It holds the shaft on which a robot's arm swings, and the outer end of the pinion that drives it. Datum: shaft axis at the inner end; z outward along the shaft, y up, in mm.
- Shaft: two 20 x 37 x 9 bearings, outer faces at z 0 and 38, in line. Between them the shaft and its spacer are 24 across.
- Pinion: parallel axis at y -45; one bearing of the same size, face at z 0.
- Beam above: underside at y 46, 6.6 holes at x ±24, z 28.5, and 4 mm dowel holes at x ±10, z 12.
- Motor pillars at the inner end and a stop plate at the outer end: M5 at x ±27, y ±28 on both.
- Arm load: 127 N down at z 111 with 14 N m about x; 18 N m about the shaft; 400 N on the pinion's bearing.
- 40 a year.

Three bearing seats must be parallel and 45 mm apart within gear tolerance. I mill them in one solid block of 6061-T6 and finish them with a boring head; plates bolted together would add their errors.

The main bore has a 9 mm seat at each end, 0.02 mm tight, with a 33 mm bore between that forms the shoulders. The bearings' middles are 29 mm apart. The pinion's seat is alike, and 8 mm of metal remains between the two bores.

The block is 72 mm wide at the top and narrows to a lobe round the pinion, which saves weight. The arm tries to lever it off the beam about its inner edge: 14 + 127 x 0.111 = 28.1 N m. With the two M6 threads 28.5 mm from that edge, this is 990 N for both, which is easy for them. Two dowels locate the block. The M5 threads are 10 mm deep on both faces and clear the bearing seats by at least 10 mm.

The M6 threads are 10 mm deep and drilled to 13 mm, which leaves 2 mm of metal over the upper two M5 holes of the outer face. Threads of 14 mm, drilled to 17 mm, would break about 1.5 mm into these. The screws through the 8 mm beam are therefore M6 x 16, and their 8 mm of thread carries the 990 N easily; M6 x 20 would need 12 mm of thread, and jam before they clamp.

CAD program (build123d, mm):

```python
"""Shoulder block. Holds the shaft's two 6904 bearings, and a third for the pinion's outer end. z runs along the shaft, y up."""

import math
from build123d import *

SHOULDER_Z = 1050
BEAM_Z = 1096
BLOCK_Y, BLOCK_HALF, BLOCK_DROP, BLOCK_LOBE = (134, 172), 36, 38, 24
BLOCK_SCREWS, BLOCK_DOWELS = (24, 162.5), (10, 146)
BLOCK_BORE, PILLAR_THREAD, BLOCK_THREAD, DOWEL_DEPTH = 33, 10, 10, 8  # the block's M6 holes end 2 above the outer face's M5 holes
PITCH_MODULE = 1.5
PITCH_TEETH = (40, 20)
PITCH_CENTRES = PITCH_MODULE * sum(PITCH_TEETH) / 2
PILLARS = (27, 28)
BEARINGS = {"608": (8, 22, 7), "695": (5, 13, 4), "6904": (20, 37, 9), "6905": (25, 42, 9)}  # bore, outside, width
SEAT_TIGHT = 0.02
X, Y, Z = Vector(1, 0, 0), Vector(0, 1, 0), Vector(0, 0, 1)
CUT = Mode.SUBTRACT
BOTH = (-1, 1)
PITCH = {2.5: 0.45, 3: 0.5, 4: 0.7, 5: 0.8, 6: 1, 8: 1.25}


def aim(point, way, across=None):
    """The place whose z points along way."""
    return Plane(point, x_dir=across, z_dir=way).location


def four(a, b):
    return [(i * a, j * b) for i in BOTH for j in BOTH]


def at(axis, level, spots):
    """Points of a plane across an axis; spots are (y, z), (x, z) or (x, y)."""
    return [Vector(*{"x": (level, a, b), "y": (a, level, b), "z": (a, b, level)}[axis]) for a, b in spots]


def outline(*corners):
    """A face from its corners (a, b), or (a, b, radius) where one is rounded."""
    points, arcs = [Vector(*c[:2]) for c in corners], []
    for k, corner in enumerate(corners):
        p, r = points[k], corner[2] if len(corner) > 2 else 0
        u, v = (points[k - 1] - p).normalized(), (points[(k + 1) % len(points)] - p).normalized()
        half = math.radians(u.get_angle(v)) / 2
        arcs.append((p + u * r / math.tan(half), p + (u + v).normalized() * r * (1 / math.sin(half) - 1), p + v * r / math.tan(half)) if r else (p,))
    edges = []
    for arc, following in zip(arcs, arcs[1:] + arcs[:1]):
        edges += [Edge.make_three_point_arc(*arc)] if len(arc) > 1 else []
        edges += [Edge.make_line(arc[-1], following[0])] if (arc[-1] - following[0]).length > 1e-6 else []
    return Face(Wire(edges))


def mirrored(*half):
    """A face that is alike on both sides of a = 0."""
    return outline(*half, *[(-c[0], *c[1:]) for c in reversed(half) if c[0]])


def slab(axis, start, end, *faces, mode=Mode.ADD):
    """Extrudes a sketch along an axis."""
    plane = {"x": Plane.YZ.offset(start), "y": Plane.XZ.offset(-start), "z": Plane.XY.offset(start)}[axis]
    with BuildSketch(plane) as sketch:
        add(faces)
    extrude(sketch.sketch, abs(end - start), dir={"x": X, "y": Y, "z": Z}[axis] * math.copysign(1, end - start), mode=mode)


def spun(*profile):
    """A solid of revolution about z from its corners (radius, z)."""
    return Solid.revolve(Plane.XZ * outline(*profile), 360, Axis.Z)


def turned(*profile, place=Location(), mode=Mode.ADD):
    """Revolves a sketch of corners (radius, height) about the z of a place."""
    with BuildSketch(Plane(place * Plane.XZ.location)) as sketch:
        add(outline(*profile))
    revolve(sketch.sketch, Axis(place), mode=mode)


def tapped(d, points, way, depth):
    """Blind threads, each with the deeper hole of its tap drill."""
    core, deep = (d - PITCH[d]) / 2, depth + 3 * PITCH[d]
    hole = spun((0, 0), (d / 2, 0), (d / 2, depth), (core, depth), (core, deep), (0, deep + 0.6 * core))
    add([aim(p, way) * hole for p in points], mode=CUT)


def pair(a, b):
    return [(-a, b), (a, b)]


def seats(bearing, bore, z0, z1, tight=SEAT_TIGHT, lead=0.5):
    """Corners of a bore with a bearing's seat at each end, from z1 down to z0."""
    _, d, width = BEARINGS[bearing]
    r = (d - tight) / 2
    return (r + lead, z1), (r, z1 - lead), (r, z1 - width), (bore / 2, z1 - width), (bore / 2, z0 + width), (r, z0 + width), (r, z0 + lead), (r + lead, z0)


BLOCK_LENGTH, BLOCK_TOP = BLOCK_Y[1] - BLOCK_Y[0], BEAM_Z - SHOULDER_Z
BLOCK_TAPS, BLOCK_PINS = (at("y", BLOCK_TOP, pair(x, y - BLOCK_Y[0])) for x, y in (BLOCK_SCREWS, BLOCK_DOWELS))


def block_outline():
    return mirrored((BLOCK_LOBE - 2, -PITCH_CENTRES - BLOCK_LOBE, 8), (BLOCK_HALF, -BLOCK_DROP, 8), (BLOCK_HALF, BLOCK_TOP))


both = seats("6904", BLOCK_BORE, 0, BLOCK_LENGTH)
with BuildPart() as housing:
    slab("z", 0, BLOCK_LENGTH, block_outline())
    turned((0, 0), (0, BLOCK_LENGTH), *both, mode=CUT)
    turned((0, 0), (0, BLOCK_LENGTH), (BLOCK_BORE / 2, BLOCK_LENGTH), *both[4:], place=Pos(0, -PITCH_CENTRES), mode=CUT)
    for z, way in ((0, Z), (BLOCK_LENGTH, -Z)):  # for the pillars, and for the stop plate
        tapped(5, at("z", z, four(*PILLARS)), way, PILLAR_THREAD)
    tapped(6, BLOCK_TAPS, -Y, BLOCK_THREAD)
    add([aim(p, -Y) * spun((0, 0), (2, 0), (2, DOWEL_DEPTH), (1.9, DOWEL_DEPTH), (1.9, DOWEL_DEPTH + 1), (0, DOWEL_DEPTH + 2.1)) for p in BLOCK_PINS], mode=CUT)

result = housing.part
```
